Two cable conduits plug in from below at the back of a robot's turntable. This piece holds their sockets.

Coordinates in mm: x forward and y to the left from the swivel axis, z from the floor. The turntable's underside is at z 552 and its rear edge at x −125. It has M5 threads at x −116, y −70, −26 and 20. The sockets hang at x −197: an M32 at y −52 and an M40 at y 0. Each has a flange on top, 51 over its corners, and a ring nut below.

The fixed column under the turntable has a radius of 105, and its top is at z 545; the shelf passes over or round it at every angle. Behind, there is room to x −240. Plugging in takes a push or pull of about 100 N. One a year, indoors.

Everything lies in one plane under the turntable, so this is a flat plate, laser-cut from 5052, tumbled and anodised.

It is 118 mm deep and 110 mm wide. It laps 18 mm under the turntable, with the three screws in the middle of that lap. Its front edge then lies at x −107, 2 mm outside the column, so it clears at any angle.

A 100 N pull at a socket has a lever of 81 mm to the screws: 8.1 N·m. Less the three screw holes, 93.5 × 4²/6 = 249 mm³, so 4 mm sheet sees 33 MPa and gives about 0.4 mm. That feels firm when plugging in.

The socket holes are 32.4 and 40.4 mm, 0.4 mm over their threads. The M5 holes are 5.5 mm. Corners are rounded to 6 mm.

CAD program (build123d, mm):

```python
"""Socket shelf. x and y run from the swivel axis; z = 0 is the shelf's underside, 548 from the floor. Its two sockets are wired on the bench with the eight cables from the circuit boards above the turntable. The conduits plug in from below, so a conduit is changed, or the turntable lifted off with all that it carries, without drawing a pin"""

from build123d import *

CLEAR = {3: 3.4, 4: 4.5, 5: 5.5, 6: 6.6, 8: 9, 16: 17.5}
PORT_PLAY = 0.4
PORTS = ((56, 25), (93, 25), (134, 32), (178, 40))  # only the last two threads count here, pitch 1.5: M32 for the power socket, M40 for the signal socket; the rest belongs to the robot's foot
BOX_REAR = -125
SHELF_T = 4
SHELF_Y = (-80, 30)
SHELF_DEPTH = 100
SHELF_LAP = 18
SHELF_SCREWS_Y = (-70, -26, 20)
SHELF_SOCKETS_Y = (-52, 0)
SHELF_SOCKETS_DEPTH = 72


def oblong(w, h, radius, centre=(0, 0)):
    with BuildSketch() as sketch:
        with Locations(centre):
            RectangleRounded(w, h, radius) if 2 * radius < min(w, h) else SlotOverall(w, h)
    return sketch.sketch


def holes(points, z, d, depth=None, sink=0, way=-1):
    """Holes from the face at z, downward or (way = 1) upward; sink is the diameter of a 90 degree countersink."""
    with Locations(*[Location((x, y, z), (0 if way < 0 else 180, 0, 0)) for x, y in points]):
        if sink:
            CounterSinkHole(d / 2, sink / 2, depth, 90)
        else:
            Hole(d / 2, depth)


SHELF_SCREWS = [(BOX_REAR + SHELF_LAP / 2, y) for y in SHELF_SCREWS_Y]
SHELF_SOCKETS = [((BOX_REAR - SHELF_SOCKETS_DEPTH, y), size) for y, (_, size) in zip(SHELF_SOCKETS_Y, PORTS[2:])]


def shelf_outline():
    return oblong(SHELF_DEPTH + SHELF_LAP, SHELF_Y[1] - SHELF_Y[0], 6, (BOX_REAR + (SHELF_LAP - SHELF_DEPTH) / 2, sum(SHELF_Y) / 2))


with BuildPart() as part:
    extrude(shelf_outline(), SHELF_T)
    for at, size in SHELF_SOCKETS:
        holes([at], SHELF_T, size + PORT_PLAY)
    holes(SHELF_SCREWS, SHELF_T, CLEAR[5])

result = part.part
```
